Low in each side wall of a jaw crusher is a round inspection hole, through which fitters look at the moving jaw's foot. This part covers the hole, so that stones stay inside while people can still see in.

- Hole: 160 mm in diameter, through a 50 mm wall.
- On the wall's inner side a recess surrounds it, 224 mm in diameter and 22 mm deep.
- The recess floor has four M8 threads, 16 mm deep, on a 190 mm circle at 45 degrees to the vertical.
- Loose stones strike from inside and slide down the wall, so nothing may stand out of the recess.
- Dust, rain and vibration at 250 rpm.
- It must come off with hand tools for cleaning.
- 80 a year.

Stones hit from inside, so the screen lies on the recess floor on that side. A blow presses it against a 30 mm wide rim of wall and doesn't pull on its screws.

It is a 2 mm disc of S355, 220 mm in diameter, which drops into the recess with 2 mm to spare all round. The laser cuts outline, screw holes and mesh in one go, and 80 a year wouldn't pay for a punching tool.

The mesh has 10 mm holes at 13 mm pitch in staggered rows. That leaves 3 mm bars, and 0.907 × (10 / 13)² = 54 % of the field is open to look through. The holes stop at the window's edge, so the rim stays solid where it is clamped.

Four 9 mm holes take M8 screws with lock washers. Screen, washer and head stack up to 2 + 2 + 5.3 = 9.3 mm, well inside the 22 mm recess, where sliding stones can't catch them. Paint protects it from rain.

CAD program (build123d, mm):

```python
"""Screen."""

import math
from build123d import *

def sin(angle):
    return math.sin(math.radians(angle))


def cos(angle):
    return math.cos(math.radians(angle))


def swung(point, angle, origin=(0, 0)):
    """A point of a side view that is turned by angle and set at origin."""
    return (origin[0] + point[0] * cos(angle) - point[1] * sin(angle), origin[1] + point[0] * sin(angle) + point[1] * cos(angle))


WINDOW_D = 160
SCREEN_D = 220
SCREEN_T = 2
SCREEN_SCREW_R = 95
MESH_D, MESH_PITCH = 10, 13
COVER_BOLTS = 8
CLEAR = {8: 9, 12: 13.5, 16: 17.5, 20: 22, 24: 26, 30: 33, 36: 39, 48: 52}
CUT = Mode.SUBTRACT


def bolt_circle(radius, count=COVER_BOLTS, start=22.5):
    return [swung((radius, 0), start + k * 360 / count) for k in range(count)]


SCREEN_SCREWS = bolt_circle(SCREEN_SCREW_R, 4, 45)

rows = range(-WINDOW_D // MESH_PITCH, WINDOW_D // MESH_PITCH)
grid = [((i + j % 2 / 2) * MESH_PITCH, j * MESH_PITCH * sin(60)) for i in rows for j in rows]
with BuildPart() as screen:
    with BuildSketch():
        Circle(SCREEN_D / 2)
        with Locations(*[p for p in grid if math.hypot(*p) < (WINDOW_D - MESH_D) / 2]):
            Circle(MESH_D / 2, mode=CUT)
        with Locations(*SCREEN_SCREWS):
            Circle(CLEAR[8] / 2, mode=CUT)
    extrude(amount=SCREEN_T)

result = screen.part
```
